Below the end doors of a workshop 3D printer, a slotted 60 mm high beam lies open to view and to knocks from trolleys, and a cover is wanted for it at each end, 80 a year. From the beam's middle and underside, steel corner plates 3 mm thick begin 479 mm to each side and reach from 8 mm below to 62 mm above, the doors' lower edges pass at 64 mm, and the beam offers M5 threads in its upper slot, 45 mm up and 380 mm to each side.

What shows here is a strip between two corner plates, so the cover should continue them. I cut it flat from 3.04 mm 5052-H32 sheet by laser and powder-coat it. That is the plates' own thickness, and the faces run through level.

It is 956 mm long, which leaves 1 mm to the plate at each end. Its 70 mm height follows the plates' edges, from 8 mm below the beam to 62 mm above its underside, and so stays 2 mm clear of the doors.

The beam backs 60 of those 70 mm. A knock is passed straight into the profile, and the sheet needs no folded edges. Two 5.5 mm holes take the M5 screws, and the corners are rounded to 2 mm.

CAD program (CadQuery, mm):

```python
"""Base end fascia."""

import cadquery as cq

SKIN = 3.04
CLEAR = {3: 3.4, 4: 4.5, 5: 5.5, 6: 6.6, 8: 9}
GRID = 30
POST = 2 * GRID
BOTH = (-1, 1)

FRAME_Y = 647
INNER_SLOT = POST - GRID / 2
GUSSET_LEG, GUSSET_WIDE, GUSSET_LAP = 168, 62, 8
SEAM = 1
FASCIA_Y = FRAME_Y - GUSSET_LEG - SEAM
END_FASCIA_SCREW = 380
END_FASCIA_HOLES = [(s * END_FASCIA_SCREW, INNER_SLOT) for s in BOTH]

half = FASCIA_Y
holes = END_FASCIA_HOLES
lap = GUSSET_LAP

result = (
    cq.Workplane("XY")
    .center(0, (GUSSET_WIDE - lap) / 2)
    .rect(2 * half, GUSSET_WIDE + lap)
    .extrude(SKIN)
    .edges("|Z")
    .fillet(2)
    .cut(cq.Workplane("XY").pushPoints(holes).circle(CLEAR[5] / 2).extrude(SKIN))
)
```
